Design the plate that joins a gripper's frame to the riser on the robot. Origin at its middle, x along the rails.

Below:
- slotted rails, 40 wide, at y = ±115, and slotted cross beams at x = ±118;
- a clamp cylinder with M6 threads at (±13, ±39), holes for 4 mm pins at (±17, 0), and 16 mm guide rods at (0, ±32) that rise past the plate.

Above:
- a riser covering 203 x 190, with 11 mm holes at x = -75, 0, 75 and y = ±75. It is located by 8 mm pins at (-37.5, 75) and (37.5, -75);
- its hose passage, 32 x 62, centred at (47, 29);
- a slot in the middle of its floor, 50 wide and 108 long in y, which clears the guide rods and the heads of the clamp cylinder's screws;
- a regulator with M4 screws at (-26, 123) and (14, 123), and a hose clip with one M5 at (66, 102.5).

About 1,700 N hangs from it when the robot lifts. Nothing may drop on a sack. Forty a year.

Everything meets on two flat faces, so one flat plate does the job: 6061, laser-cut, with all holes then drilled, tapped and reamed in one set-up so that their positions agree. It is red anodised.

At 276 x 270 it covers the cross beams' slots and ends flush with the rails' outer faces. Twelve 9 mm holes, eight over the rails and four over the cross beams, stand outside the riser, where a key reaches them.

The 12 mm thickness gives the riser's M10 screws 12 mm of thread. It also lets the 8 mm pin holes be blind, 8.5 deep, so no pin can fall through.

The guide rods pass through 18 mm openings with 1 mm all round. The hose passage repeats the riser's. At both ends a notch 126 wide runs in to the riser's wall and saves 0.3 kg.

CAD program (build123d, mm):

```python
"""Base plate. The origin is the middle of its underside."""

from build123d import *

RAIL_Y = 115
CROSS_X = 118
PLATE_X, PLATE_Y, PLATE_T = 276, 270, 12
NOTCH_W, NOTCH_R = 126, 10
PLATE_CROSS_Y = 75
PLATE_RAIL_X = (-CROSS_X, -CROSS_X / 3, CROSS_X / 3, CROSS_X)
PLATE_HOLES = [(x, y) for y in (-RAIL_Y, RAIL_Y) for x in PLATE_RAIL_X] + [(x, y) for x in (CROSS_X, -CROSS_X) for y in (-PLATE_CROSS_Y, PLATE_CROSS_Y)]
RISER = 203.2
RISER_L = 190.5
RISER_PITCH = 75
RISER_HOLES = [(x, y) for y in (-RISER_PITCH, RISER_PITCH) for x in (-RISER_PITCH, 0, RISER_PITCH)]
RISER_DOWELS = [(-RISER_PITCH / 2, RISER_PITCH), (RISER_PITCH / 2, -RISER_PITCH)]
RISER_DOWEL, RISER_DOWEL_DEEP = 8, 8.5
HOSE_WAY = (32, 62)
HOSE_WAY_AT = (47, 29)
HOSE_WAY_R = 6
GUIDE_D = 16
GUIDE_Y = 32
GUIDED_HOLES = [(x, y) for x in (-13, 13) for y in (-39, 39)]
GUIDED_DOWELS = [(-17, 0), (17, 0)]
GUIDED_DOWEL = 4
HOSE_BACKS = (RISER_L / 2 + 21, RISER_L / 2 + 27.5)
REGULATOR_AT = (-6, HOSE_BACKS[1])
REGULATOR_HOLES = [(-20, 0), (20, 0)]
LOOP_ARM = 17
BUNDLE_AT = (66, sum(HOSE_BACKS) / 2 - LOOP_ARM)
PLATE_TAPS = {4: [(REGULATOR_AT[0] + x, REGULATOR_AT[1] + y) for x, y in REGULATOR_HOLES], 5: [BUNDLE_AT]}
CLEARANCE = {3: 3.4, 4: 4.5, 5: 5.5, 6: 6.6, 8: 9, 10: 11}
DOWN = (Align.CENTER, Align.CENTER, Align.MAX)
CUT = Mode.SUBTRACT


def plate_outline():
    with BuildSketch() as outline:
        Rectangle(PLATE_X, PLATE_Y)
        with Locations((PLATE_X / 2, 0), (-PLATE_X / 2, 0)):
            RectangleRounded(PLATE_X - RISER, NOTCH_W, NOTCH_R, mode=CUT)
        with Locations(HOSE_WAY_AT):
            RectangleRounded(*HOSE_WAY, HOSE_WAY_R, mode=CUT)
        with Locations((0, GUIDE_Y), (0, -GUIDE_Y)):
            Circle(GUIDE_D / 2 + 1, mode=CUT)
    return outline.sketch


outline = plate_outline()
with BuildPart() as plate:
    extrude(outline, PLATE_T)
    for places, d in ((PLATE_HOLES, CLEARANCE[8]), (RISER_HOLES, 10), (GUIDED_HOLES, CLEARANCE[6]), (GUIDED_DOWELS, GUIDED_DOWEL), *((taps, d) for d, taps in PLATE_TAPS.items())):
        with Locations(*places):
            Hole(d / 2)
    with Locations(*((x, y, PLATE_T) for x, y in RISER_DOWELS)):  # blind, so that no dowel can drop on a bag
        Cylinder(RISER_DOWEL / 2, RISER_DOWEL_DEEP, align=DOWN, mode=CUT)

result = plate.part
```
